- Job: the scrubbing surface of a pool robot's roller. It loosens dirt and algae from tile, liner and concrete, and is the part that wears.
- The owner must be able to change it at the poolside, without tools and with the roller still in the robot.
- Roller core: a tube 40 mm across and 248 mm long, between two end flanges of 45 mm. A groove runs along it, 3.5 mm deep, 8 mm wide at its floor and about 6.6 mm at the surface.
- The core's axis lies 38.1 mm above the pool floor, under a hood of 41.5 mm radius round the same axis.
- Drive: 96 rpm in both directions, with up to 0.45 N m through the core.
- Chlorinated or salt water to 35 °C.
- 60,000 a year with new robots; spares come on top.

The core can't be taken out to slide a sleeve on, so the brush is an open mat that wraps round it. Both its edges have a hook that fits the groove. They carry the torque in either direction, and the flanges keep the mat from wandering. Its bore is 39.6 mm, so it sits stretched by 1 %.

TPE is soft enough to press in with the thumbs and to scrub a liner without scratching. The mat is 2.2 mm thick. Nineteen fins, 1.6 mm thick, stand on it 18 degrees apart, and none is at the seam, where the thumbs push.

The fins reach a radius of 40 mm as moulded, and 40.2 mm once the mat is stretched onto the core. That is about 2 mm past the floor, so they bend and wipe, and 1.3 mm short of the hood. Slits 9 mm deep divide each fin into 21 tabs that follow joints and curves separately.

The mat is injection moulded in its curled shape, round a long core that forms the hooks.

The part in CadQuery (millimetres):

```python
"""Brush."""

import cadquery as cq

BRUSH_R, BRUSH_FINS, FIN_PITCH, BRUSH_TABS, FIN_T, SLIT_W, SLIT_DEPTH = 40, 19, 18, 21, 1.6, 1.8, 9  # as moulded; on the core each fin reaches about 2 past the floor, which bends it
TUBE_D = 40
TUBE_L = 248
GROOVE_MOUTH, GROOVE_W, GROOVE_DEPTH, MAT_T, MAT_GAP = 6.2, 8, 3.5, 2, 2  # the tube's dovetail, into which both edges of the brush hook


def dovetail(inset=0.0):
    """The groove along the roller tube, drawn in by inset."""
    floor, mouth = TUBE_D / 2 - GROOVE_DEPTH + inset, TUBE_D / 2 + 1
    return (
        cq.Workplane("XY")
        .polyline([
            (inset - GROOVE_W / 2, floor),
            (GROOVE_W / 2 - inset, floor),
            (GROOVE_MOUTH / 2 - inset / 2, mouth),
            (inset / 2 - GROOVE_MOUTH / 2, mouth),
        ])
        .close()
    )


def make_brush():
    """A mat with fins that are slit into tabs. It wraps round the tube and its edges hook into the groove, so that it is changed in place, without tools. The origin is on the core's axis, halfway along it; z runs along the core, and the seam faces +y."""
    pitch = (TUBE_L + SLIT_W) / BRUSH_TABS
    slits = (
        cq.Workplane("XZ", origin=(BRUSH_R, 0, 0))
        .rarray(1, pitch, 1, BRUSH_TABS - 1)
        .rect(2 * SLIT_DEPTH, SLIT_W)
        .extrude(FIN_T, both=True)
    )
    fin = (
        cq.Workplane("XZ", origin=((TUBE_D / 2 + 1 + BRUSH_R) / 2, 0, 0))
        .rect(BRUSH_R - TUBE_D / 2 - 1, TUBE_L)
        .extrude(FIN_T / 2, both=True)
        .cut(slits)
    )
    fins = (
        cq.Workplane("XY")
        .polarArray(0, 90 + FIN_PITCH, FIN_PITCH, BRUSH_FINS, fill=False)  # none stands on the seam, where the thumbs press
        .eachpoint(lambda loc: fin.val().moved(loc))
    )
    return (
        cq.Workplane("XY")
        .circle(TUBE_D / 2 + MAT_T)
        .circle(TUBE_D / 2 - 0.2)  # stretched by 1%
        .extrude(TUBE_L / 2, both=True)
        .union(dovetail(0.1).extrude(TUBE_L / 2, both=True))
        .cut(cq.Workplane("XY").box(MAT_GAP, TUBE_D, TUBE_L + 2, centered=(True, False, True)))
        .union(fins)
    )


result = make_brush()
```
